Job: insulate the winding from the iron in each slot of a servo motor's stator.

The stack is 100 mm long. In section, measured from the motor's axis, a slot is 4.55 mm wide at radius 25 and widens outward between flanks 20° apart, to a round bottom of radius 3.6 mm at 36.5. Toward the axis it opens through a mouth 2.2 mm wide. The wires are drawn in through that mouth, along with a separate piece that closes it from inside. Everything is then soaked in resin.

The winding runs from a 300 V link and is switched off at 130 °C. The wires turn sharply as they leave the stack's ends and must not touch the iron there. Copper needs the room, so keep it thin. 54,000 a year.

The liner has to be thin, follow the slot and survive the wires being pulled past it. A class F laminate does this: polyester film between two fleeces, 0.25 mm thick in all. It is cut on a steel-rule die and bent hot over a form, which needs only simple tools.

In section it is a U that follows the round bottom and both flanks, with 0.02 mm left for resin. With that resin it takes 0.54 mm from the slot's width, so about 4 mm is left at the narrow end.

Its legs run right to the tooth tips at radius 25, so no flank is bare and the closing piece can lap them from inside. The mouth stays open for the wires.

It is 106 mm long and stands 3 mm out of each end of the stack. That keeps the wires off the iron's edge where they begin to bend.

The model, in build123d:

```python
"""Slot liner."""

import math
from build123d import *

LAMINATION_T, LAMINATIONS = 0.5, 200
STACK_L = LAMINATION_T * LAMINATIONS
SLOTS = 18
TOOTH_W = 4.2
SLOT_TOP, SLOT_BOTTOM = 25, 36.5
SLOT_PITCH = 360 / SLOTS
LINER_T, LINER_CUFF, RESIN = 0.25, 3, 0.02


def tan(degrees):
    return math.tan(math.radians(degrees))


def polar(r, degrees):
    return r * math.cos(math.radians(degrees)), r * math.sin(math.radians(degrees))


def slot_half_width(r, inset=0.0):
    """Half the width of a slot between parallel teeth, r from the axis and inset from their flanks."""
    return r * tan(SLOT_PITCH / 2) - (TOOTH_W / 2 + inset) / math.cos(math.radians(SLOT_PITCH / 2))


SLOT_CENTRE = (SLOT_BOTTOM + TOOTH_W / 2) / (1 + math.sin(math.radians(SLOT_PITCH / 2)))
SLOT_R = SLOT_BOTTOM - SLOT_CENTRE


def slot_shape(top, inset=0.0):
    """A pear-shaped slot with a round bottom."""
    x, y = polar(SLOT_R - inset, 90 + SLOT_PITCH / 2)
    with BuildSketch() as slot:
        with BuildLine():
            Polyline((SLOT_CENTRE + x, y), (top, slot_half_width(top, inset)), (top, -slot_half_width(top, inset)), (SLOT_CENTRE + x, -y))
            ThreePointArc((SLOT_CENTRE + x, -y), (SLOT_BOTTOM - inset, 0), (SLOT_CENTRE + x, y))
        make_face()
    return slot.sketch


with BuildPart() as liner:
    with BuildSketch():
        add(slot_shape(SLOT_TOP + RESIN, RESIN))
        add(slot_shape(SLOT_TOP, RESIN + LINER_T), mode=Mode.SUBTRACT)
    extrude(amount=STACK_L / 2 + LINER_CUFF, both=True)

result = liner.part
```
